- The middle gear of a blind drive: takes torque from a small pinion and hands it to the output gear.
- Turns on a fixed, hardened 3 mm pin between two thrust faces 15.1 apart. Distances below are from the rear face.
- Driving pinion: 13 teeth, module 0.6, shift +0.3, centres 15.3, teeth from 4.8 to 14.9.
- Output gear: 33 teeth, module 0.7, shift -0.3, tip radius 12.04, centres 16.1, from 1.7 to 8.7.
- Pressure angle 20°. The case allows a radius of 12.4, but only 5.9 up to 6.0 from the rear face, where it holds the worm's bearing. In front of the output gear, that gear's shaft has a radius of 3.8.
- The output gear's teeth see 165 N at worst, in both directions; this gear runs at about 127 rpm.
- Greased at assembly, never again.
- 50,000 pieces a year.

The centre distances give the tooth numbers: 2 × 15.3 / 0.6 - 13 = 38 for the wheel and 2 × 16.1 / 0.7 - 33 = 13 for the pinion. The wheel would foul the output gear if they overlapped, so it sits at the front, 5.6 mm wide and 0.6 mm clear of it. The pinion fills the remaining 9.1 mm and covers the output gear's full width.

Thirteen teeth would be undercut at 20°; a shift of +0.3 avoids that, and the wheel's -0.3 matches its own mate. At 165 N the pinion's roots see about 100 MPa over the 7 mm in mesh. I press both gears as one piece in sintered steel, using a split lower punch, then harden it. No joint has to carry the torque.

The bore is sized to 3.08 mm in a press before hardening; the 0.08 mm of play on the pin takes up what hardening moves. It is not ground, which would smear the pores shut and leave grit in them. After hardening the pores are filled with oil, since nobody will grease the pin again. Overall length is 14.7 mm, for 0.4 mm of end play.

The model, in CadQuery:

```python
"""Cluster gear. Its back face is at z = 0, 0.2 in front of the rear thrust face with the end play shared equally; z points to the front."""

import math
import cadquery as cq

HEIGHT = 162
AXLE = (0, HEIGHT - 17.4)
FINE_MODULE = 0.6
COARSE_MODULE = 0.7
PRESSURE_ANGLE = 20
BACKLASH = 0.07
SHIFT = 0.3
CLUSTER_TEETH = 38
LAST_PINION_TEETH = 13
OUTPUT_TEETH = 33
MOTOR_Y = 23.2
CLUSTER_X = -3.5
LAST_CENTRES = COARSE_MODULE * (LAST_PINION_TEETH + OUTPUT_TEETH) / 2
CLUSTER = (CLUSTER_X, AXLE[1] - math.sqrt(LAST_CENTRES**2 - CLUSTER_X**2))
CLUSTER_WIDTH = 5.6
WORM_WHEEL_WIDTH = 4.6
GEARS_FRONT = 10.8
GEARS_BACK = MOTOR_Y + WORM_WHEEL_WIDTH / 2
GEAR_LENGTH = GEARS_BACK - GEARS_FRONT
TO_CLUSTER = math.degrees(math.atan2(CLUSTER[1] - AXLE[1], CLUSTER_X))
GEAR_BORE = 3.08
SINTER_CHAMFER, SINTER_LAND = 0.25, 0.15  # each chamfer ends on a land, so that no punch has a feather edge


def polar(radius, angle):
    return radius * math.cos(math.radians(angle)), radius * math.sin(math.radians(angle))


def gear_shape(module, teeth, first_tooth, shift=0):
    """Involute teeth with rounded roots; first_tooth is the angle at which one of them points."""
    alpha = math.radians(PRESSURE_ANGLE)
    pitch = module * teeth / 2
    base, tip, root = pitch * math.cos(alpha), pitch + module * (1 + shift), pitch - module * (1.25 - shift)
    foot = root + 0.22 * module
    thickness = module * (math.pi / 2 + 2 * shift * math.tan(alpha)) - BACKLASH

    def flank(radius, side, tooth):
        roll = math.acos(min(base / radius, 1))
        half = thickness / 2 / pitch + math.tan(alpha) - alpha - math.tan(roll) + roll
        return polar(radius, tooth + side * math.degrees(half))

    radii = [foot + (tip - foot) * k / 5 for k in range(6)]
    step = 360 / teeth
    outline = cq.Workplane("XY").moveTo(*flank(foot, -1, first_tooth))
    for tooth in (first_tooth + k * step for k in range(teeth)):
        rising, falling = ([flank(r, side, tooth) for r in radii] for side in (-1, 1))
        outline = (
            outline.spline(rising[1:], includeCurrent=True)
            .threePointArc(polar(tip, tooth), falling[-1])
            .spline(falling[-2::-1], includeCurrent=True)
            .threePointArc(polar(root, tooth + step / 2), flank(foot, -1, tooth + step))
        )
    return outline.close()


def pin_bore():
    """The bore of a gear that turns on a pin, with a lead-in at each end."""
    radius = GEAR_BORE / 2
    land = radius + SINTER_LAND
    mouth = land + SINTER_CHAMFER
    return (
        cq.Workplane("XZ")
        .polyline([
            (0, 0),
            (mouth, 0),
            (land, SINTER_CHAMFER),
            (radius, SINTER_CHAMFER),
            (radius, GEAR_LENGTH - SINTER_CHAMFER),
            (land, GEAR_LENGTH - SINTER_CHAMFER),
            (mouth, GEAR_LENGTH),
            (0, GEAR_LENGTH),
        ])
        .close()
        .revolve(360, (0, 0, 0), (0, 1, 0))
    )


pinion = gear_shape(COARSE_MODULE, LAST_PINION_TEETH, TO_CLUSTER, SHIFT).extrude(GEAR_LENGTH - CLUSTER_WIDTH)
wheel = (
    gear_shape(FINE_MODULE, CLUSTER_TEETH, TO_CLUSTER, -SHIFT)
    .extrude(CLUSTER_WIDTH)
    .translate((0, 0, GEAR_LENGTH - CLUSTER_WIDTH))
)

result = pinion.union(wheel).cut(pin_bore())
```
